If a controller loses its place, a gantry carriage runs into its end housing. Two of these at each end of every module soften the blow.
- Each plugs by hand into a plain 3.3 mm hole in the housing's inner face, and must stay in without glue.
- From the hole's centre, the housing ends 5 mm above and 6 mm outward. The track's top lies 7 mm below. The housing is hollow: its opening starts 2 mm inward of the hole's centre and reaches up to 2 mm above it, except for a boss 7.6 mm across round the hole.
- The carriage's flat end must first touch 8 mm from the housing.
- Worst blow: 5.7 kg at 750 mm/s, shared by two, so 0.8 J each.
- Oil from the guide wipers may reach it.
- 6,000 a year.

Nitrile rubber stands the guide oil, and 6,000 a year suit a press mould. The block and its stem are one piece, so nothing needs glue or a screw.

The block is 13 x 10 mm at its base and 8 mm high, where the carriage should touch. Squashing it by 3 mm would absorb 0.8 J at a mean force of 0.8/0.003 = 270 N; that is still to be tested. Centred on its hole, a 13 mm block would overhang the housing's side by 0.5 mm, so it is moved 1.8 mm inward. About 34 of its base's 120 mm² then hang over the housing's opening and give way more easily, so the squash must be tested on the housing itself, not on a flat plate.

The stem is 3.5 mm thick with two 4 mm barbs, all larger than the 3.3 mm hole. Its tip tapers to 2.9 mm to find the hole. The sides have 1 degree of draft, and the striking edges are rounded by 2 mm.

The part in CadQuery (millimetres):

```python
"""Bumper."""

import cadquery as cq

BUMPER_W, BUMPER_H, BUMPER_L, BUMPER_OFFSET = 13, 10, 8, 1.8
STEM_D, STEM_BARB, STEM_L = 3.5, 4, 6

bumper = (
    cq.Workplane("XY", origin=(-BUMPER_OFFSET, 0, 0))
    .placeSketch(cq.Sketch().rect(BUMPER_W, BUMPER_H).vertices().fillet(3.5))
    .extrude(BUMPER_L, taper=1)
    .faces(">Z")
    .edges()
    .fillet(2)
)

# Two barbs grip the housing's hole
stem, barb = STEM_D / 2, STEM_BARB / 2
barbed_stem = (
    cq.Workplane("XZ")
    .polyline([(0, -STEM_L), (stem - 0.3, -STEM_L), (barb, -4), (stem, -4), (barb, -2), (stem, -2), (stem, 0), (0, 0)])
    .close()
    .revolve(360, (0, 0, 0), (0, 1, 0))
)

result = bumper.union(barbed_stem)
```
